- Tilting link between a robot's forearm and its rotating hand; 12 a year.
- Datum: wrist axis, x toward the hand, y up, mm.
- Forearm fork: 25.2 between its cheeks; an 8 pin turns in a 10 × 25 bush. Travel 110°.
- Linear actuator: eye 10.4 wide on a 6 pin, at x −8, y 54; 660 N.
- Hand barrel: 36 bore, slides on from x 60 to 76; four M3 screws at x 68, from above, below and both sides.
- Inside the barrel a 20 spindle with a 24.5 clip turns, and reaches back to x 73.4.
- Slip ring: 12.5 diameter, from x 52 to 72, its leads going out behind it and upward.
- Moment at the wrist: 13 Nm. Outdoors.

The part needs a flat root for the fork, a lever for the actuator and a round neck for the barrel. Milling all three from one 6061-T6 block keeps pin, lever and neck in line without joints.

The root is 24 mm thick, so the 25 mm bush stands proud and rubs on the fork instead of the aluminium. The lever ends in a clevis with an 11 mm slot, leaving two 6.5 mm cheeks round the actuator's eye.

The neck is 35.94 mm across and runs from x 26 to 76. It is hollow: a 12.6 mm bore, 38 mm deep, takes the slip ring, and a 7 mm hole from above at x 44 lets its leads out. Left open, this hole would let in rain, which would run along the bore to the slip ring. Once the leads are through, it is filled round them with polyurethane sealant, flush with the neck, which cures before the hand goes outdoors. Silicone would keep the rain out too, but its vapour can foul the ring's contacts. A 28 mm recess, 3 mm deep, in the end clears the spindle and its clip. Four M3 threads, 7 mm deep, stop short of the bore.

The part in CadQuery (millimetres):

```python
"""Knuckle."""

from math import acos, atan2, cos, degrees, dist, radians, sin
import cadquery as cq

PITCH = {2.5: 0.45, 3: 0.5, 4: 0.7, 5: 0.8, 6: 1, 8: 1.25, 12: 1.5, 16: 1.5, 24: 1.5}  # from 12 on they are gland threads
LEAD_IN = 0.5
SLIP = 0.06
EYE_PIN_D = 6
ROOT_HALF = 12
EYE_SLOT = 5.5
WRIST_CRANK = (-8, 54)
NECK_D = 36
NECK = (26, 76)
CLEVIS_FLOOR = 18.5
BARREL_BOLT_AT = 68


def polar(r, angle, centre=(0, 0)):
    return centre[0] + r * cos(radians(angle)), centre[1] + r * sin(radians(angle))


def bearing_of(a, b):
    """The direction from a to b, in degrees."""
    return degrees(atan2(b[1] - a[1], b[0] - a[0]))


def wrap(*circles):
    """A taut band round circles (x, y, radius), anticlockwise; it passes inside those of negative radius."""
    normals = [bearing_of(a, b) - degrees(acos((a[2] - b[2]) / dist(a[:2], b[:2]))) for a, b in zip(circles, circles[1:] + circles[:1])]
    band = cq.Workplane("XY").moveTo(*polar(circles[0][2], normals[-1], circles[0]))
    for k, c in enumerate(circles):
        start, end = normals[k - 1], normals[k]
        turn = (end - start) % 360 if c[2] > 0 else -((start - end) % 360)
        if k:
            band = band.lineTo(*polar(c[2], start, c))
        if c[2]:
            band = band.threePointArc(polar(c[2], start + turn / 2, c), polar(c[2], end, c))
    return band.close()


def tapped(at, m, depth):
    """A blind thread down from a point; the tap drill goes three pitches further."""
    thread = cq.Workplane("XY", origin=at).circle(m / 2).extrude(-depth)
    drill = cq.Workplane("XY", origin=at).circle((m - PITCH[m]) / 2).extrude(-(depth + 3 * PITCH[m]))
    return thread.union(drill)


SLIP_RING_D = 12.5
ROOT_BORE_D = 10


def make_knuckle():
    r, start, end = NECK_D / 2, *NECK

    clevis_slot = (
        cq.Workplane("XY")
        .box(start + 31, WRIST_CRANK[1] + 10 - CLEVIS_FLOOR, 2 * EYE_SLOT, centered=(False, False, True))
        .translate((-30, CLEVIS_FLOOR, 0))
    )
    root = (
        wrap((0, 0, 15), (start, -r, 0), (start, r, 0), (14, r + 7, -7), (*WRIST_CRANK, 8))
        .extrude(ROOT_HALF, both=True)
        .cut(clevis_slot)
        .faces(">Z").workplane(origin=(0, 0, 0))
        .pushPoints([(0, 0)]).hole(ROOT_BORE_D)
        .pushPoints([WRIST_CRANK]).hole(EYE_PIN_D)
    )
    # lead-ins at the open ends of both bores
    root = (
        root.faces(">Z or <Z").edges("%CIRCLE")
        .filter(lambda e: e.radius() < ROOT_BORE_D / 2 + 0.1)
        .chamfer(LEAD_IN)
    )

    neck = cq.Workplane("YZ", origin=(start, 0, 0)).circle(r - SLIP / 2).extrude(end - start)
    knuckle = (
        root.union(neck)
        .cut(cq.Workplane("YZ", origin=(end, 0, 0)).circle(28 / 2).extrude(-3))
        .cut(cq.Workplane("YZ", origin=(end, 0, 0)).circle((SLIP_RING_D + 0.1) / 2).extrude(-38))
        # the slip ring's leads leave here, set in polyurethane sealant
        .cut(cq.Workplane("XZ", origin=(44, r, 0)).circle(7 / 2).extrude(r))
    )
    barrel_bolt = tapped((BARREL_BOLT_AT, 0, r), 3, 7)
    for angle in (0, 90, 180, 270):
        knuckle = knuckle.cut(barrel_bolt.rotate((0, 0, 0), (1, 0, 0), angle))
    return knuckle


result = make_knuckle()
```
